Behind the black chest panel of a reception robot sit two units that read passes by radio and printed codes by camera. Each looks out through a window that should disappear into the panel when the reader is idle.

The window has to suit:
- a flat-floored rebate in the gently crowned panel, 2.5 mm deep at its middle. Its outline is a 100 mm circle cut off to a height of 80 mm, with 10 mm corners
- an opening inside that rebate, smaller by 4 mm all round
- a reader whose face is 8 mm behind the panel's outer surface
- visitors who hold cards against it, and daily wiping
- fitting from the front, for good

Needed: 20 a year, for indoor use.

Radio and light must both pass, which rules out metal and any opaque plastic. Smoked acrylic lets the code reader see through, hides it behind a dark surface, and doesn't disturb the radio field. A flat sheet is enough because the rebate's floor is flat, so the window is laser cut and needs no forming.

The outline follows the rebate with 0.3 mm of play all round: 99.4 mm wide and 79.4 mm high. That takes up the scatter of a formed and routed panel and still looks like a fine line. About 3.7 mm of lap is left all round for the adhesive, and the ledge behind takes the push of a card.

The sheet is 2 mm thick. On 0.1 mm of adhesive it lies 0.4 mm below the panel at the middle, and more than 5 mm of air remains in front of the reader. At its left and right ends the crowned panel curves away, so the flat window stands about 0.6 mm proud there. A square edge would catch cloths and cards, so the front edge has a 0.6 mm chamfer all round, milled after the laser cutting. It brings the edge at both ends down to the panel.

The part in CadQuery (millimetres):

```python
"""Reader window."""

import math
import cadquery as cq

READER_SIZE = (100, 80)
READER_WINDOW_T = 2
READER_WINDOW_BEVEL = 0.6  # the flat window stands this far proud of the crowned panel at its ends


def make_reader_window(grow=-0.3):
    r = READER_SIZE[0] / 2 + grow
    y = READER_SIZE[1] / 2 + grow
    x = math.sqrt(r**2 - y**2)
    return (
        cq.Workplane("XY")
        .moveTo(-x, y)
        .lineTo(x, y)
        .threePointArc((r, 0), (x, -y))
        .lineTo(-x, -y)
        .threePointArc((-r, 0), (-x, y))
        .close()
        .extrude(READER_WINDOW_T)
        .edges("|Z")
        .fillet(10 + grow)
        .faces(">Z")
        .edges()
        .chamfer(READER_WINDOW_BEVEL)
    )


result = make_reader_window()
```
